Two thin plastic half-shells of a drone's body meet edge to edge, and their 1.5 mm polycarbonate walls give a glued joint too little area. We need something behind the joint on each of the body's four sides, so 600 a year.

Take the middle of one side as datum. The outer seam line runs straight for 43 mm to left and right. It then curves outward, away from the body's middle, on a 100 mm radius through 45 degrees into the arms. Both walls lean inward by 2 degrees as they leave the seam.

At the curve's ends a structural tube runs beside the wall, with its flank 2 mm from the wall's inner face. The tube can't move. The lower wall starts to round into the floor 1 mm below the seam, on a 12 mm outer radius, so stay close to the seam there.

A butt joint 1.5 mm wide needs a backing that both shells can be glued to. I use polycarbonate, like the walls, sheared from 1 mm sheet as a flat strip and curved warm over a form at its ends. A laser would char the edges and leave soot where the glue must hold.

The tube sets the thickness. Of the 2 mm beside it, 0.4 mm goes to the glue and 1 mm to the strip, which leaves 0.6 mm free. The strip is 6.5 mm high, from 2.5 mm below the seam to 4 mm above it. The walls' draft and the lower wall's rounding narrow the glue line only to about 0.25 mm at the strip's edges, so the strip can stay upright and needs no bevel.

The middle is straight for 86 mm, and each end follows the wall through the full 45 degrees at a mean radius of 102.4 mm. One strip of about 247 mm thus backs a whole side from arm to arm without a joint.

The model, in OpenSCAD:

```openscad
// Seam strip. It lies behind the seam of one side of the body, from one arm to the next.
//
// The origin is the body's middle, level with the seam, and z points up. The middle of this side's outer seam line is at y = 105.

$fn = 360;

BODY_HALF = 105;
ARM_HALF = 14.5;
ROOT_R = 100;
SIDE_RUN = BODY_HALF - ARM_HALF * sqrt(2) - ROOT_R * tan(22.5);
WALL = 1.5;
// the strips behind the seam and their bond line
STRIP_T = 1;
STRIP_ZS = [-2.5, 4];
BOND = 0.4;

inset = WALL + BOND;

// One long edge of the strip, from left to right: an arc of radius r, the straight run, an arc.
function edge(r) =
    let (
        steps = $fn / 8,
        right = [for (i = [0:steps])
            let (a = 45 * i / steps)
            [SIDE_RUN + r * sin(a), BODY_HALF + ROOT_R - r * cos(a)]]
    )
    concat([for (i = [steps:-1:0]) [-right[i].x, right[i].y]], right);

function reversed(points) = [for (i = [len(points) - 1:-1:0]) points[i]];

module section() {
    polygon(concat(
        edge(ROOT_R + inset + STRIP_T),
        reversed(edge(ROOT_R + inset))
    ));
}

translate([0, 0, STRIP_ZS[0]])
    linear_extrude(height = STRIP_ZS[1] - STRIP_ZS[0])
        section();
```
